- Carries the magnet ring of a leg drive's motor and turns the reducer's sun gear.
- Datum: z = 0 at the magnet ring's front edge, z running to the rear.
- Magnet ring: 84 bore, 92 outside, z 0 to 16.
- Reducer nose: 74 across, stands still inside the rotor, reaches z = 12.
- Sun gear: ends in a hexagon 7 across flats, z 14 to 24. A spacer 14.5 across bears on the hub at z = 14.
- A 4 mm spindle runs through the sun to the rear.
- Rear bearing: 12 bore, z 19 to 24.
- Encoder ring: 10.5 bore, 1.5 thick, rear face at z = 25.8.
- The fixed end shield starts at z = 19.
- The motor's three leads, 1.5 mm thick, run inward between hub and end shield, their middle at z = 18.
- Torque 12 N m peak, at up to 3,000 rpm.
- 20 a year.

The reducer's nose sits inside the rotor, so the hub has to be a cup: a skirt under the magnets, a web behind the nose and a small journal at the rear. The skirt is 2 mm thick with an 80 mm bore, which clears the nose by 3 mm all round. The web is 3 mm, from z = 14 to 17, and stays 2 mm short of the end shield. The motor's leads cross that gap only 0.25 mm behind the web, so they must be drawn up against the shield and bonded where they pass through it, which leaves 0.5 mm.

All 12 N m passes through a 7 mm hexagon. At its corners, 4 mm from the axis, that is about 3 kN, so I choose 42CrMo4 steel. The hub is turned, and the hexagon is broached 0.02 mm tight so that the sun can't rattle.

A lip 87 mm across stops the magnet ring, which is bonded on. The bond sees 12,000 / (42 × 4,200) = 0.07 MPa. Six 20 mm holes in the web take out weight and leave 5 mm between them.

The part in FreeCAD (millimetres):

```python
"""Large rotor hub. Here z = 0 is the drive's output face; the magnet ring's front edge is at z = 38."""

import math
import FreeCAD as App
import Part
from FreeCAD import Vector

LEAD_IN = 0.5
SLIP = 0.04  # comes off a spigot or a bonded part
TIGHT = 0.02  # of a press fit
BEARING_FIT = 0.01  # goes on a shaft under a pressed inner ring
ROTOR = 92
HUB_CIRCLE = 50
HUB_HOLE = 20
STATOR_Z = 38
STACK = 16
HUB_Z = 52
SHIELD_Z = 57
MAGNET_TOP = 63.8
ENCODER_RING_T = 1.5
SUN_HEX = 7
HUB_HOLES = 6


def polar(r, angle):
    return r * math.cos(math.radians(angle)), r * math.sin(math.radians(angle))


def circle(d, count):
    """Evenly spaced spots on a bolt circle."""
    return [polar(d / 2, 360 * k / count) for k in range(count)]


def on_z(z, spots):
    return [Vector(u, v, z) for u, v in spots]


def turned(corners):
    """Revolves corners (diameter, height) or (diameter, height, chamfer) about the axis."""
    points = []
    for before, corner, after in zip(corners[-1:] + corners[:-1], corners, corners[1:] + corners[:1]):
        here = Vector(corner[0] / 2, 0, corner[1])
        if len(corner) > 2:
            for n in (before, after):
                way = (Vector(n[0] / 2, 0, n[1]) - here).normalize()
                points.append(here + way * corner[2])
        else:
            points.append(here)
    profile = Part.Face(Part.makePolygon(points + points[:1]))
    return profile.revolve(Vector(0, 0, 0), Vector(0, 0, 1), 360)


ENCODER_RING_Z = MAGNET_TOP - ENCODER_RING_T


def hub_blank():
    """The rotor hub before it is broached."""
    seat, back = ROTOR - 8 - SLIP, STATOR_Z + STACK
    blank = turned([
        (ROTOR - 12, STATOR_Z, 0.3), (seat, STATOR_Z, LEAD_IN), (seat, back),
        (ROTOR - 5, back), (ROTOR - 5, back + 1), (14.5, back + 1), (14.5, SHIELD_Z),
        (12 + BEARING_FIT, SHIELD_Z), (12 + BEARING_FIT, ENCODER_RING_Z, 0.3),
        (10.5 - SLIP, ENCODER_RING_Z), (10.5 - SLIP, MAGNET_TOP),
        (SUN_HEX - 0.2, MAGNET_TOP), (SUN_HEX - 0.2, HUB_Z, 0.8), (ROTOR - 12, HUB_Z),
    ])
    holes = [Part.makeCylinder(HUB_HOLE / 2, back + 1 - HUB_Z, p)
             for p in on_z(HUB_Z, circle(HUB_CIRCLE, HUB_HOLES))]
    return blank.cut(holes)


across_corners = (SUN_HEX - TIGHT) / math.cos(math.radians(30))
corners = on_z(HUB_Z, circle(across_corners, 6))
hexagon = Part.Face(Part.makePolygon(corners + corners[:1]))
broach = hexagon.extrude(Vector(0, 0, MAGNET_TOP - HUB_Z))

result = hub_blank().cut(broach).removeSplitter()
Part.show(result)
```
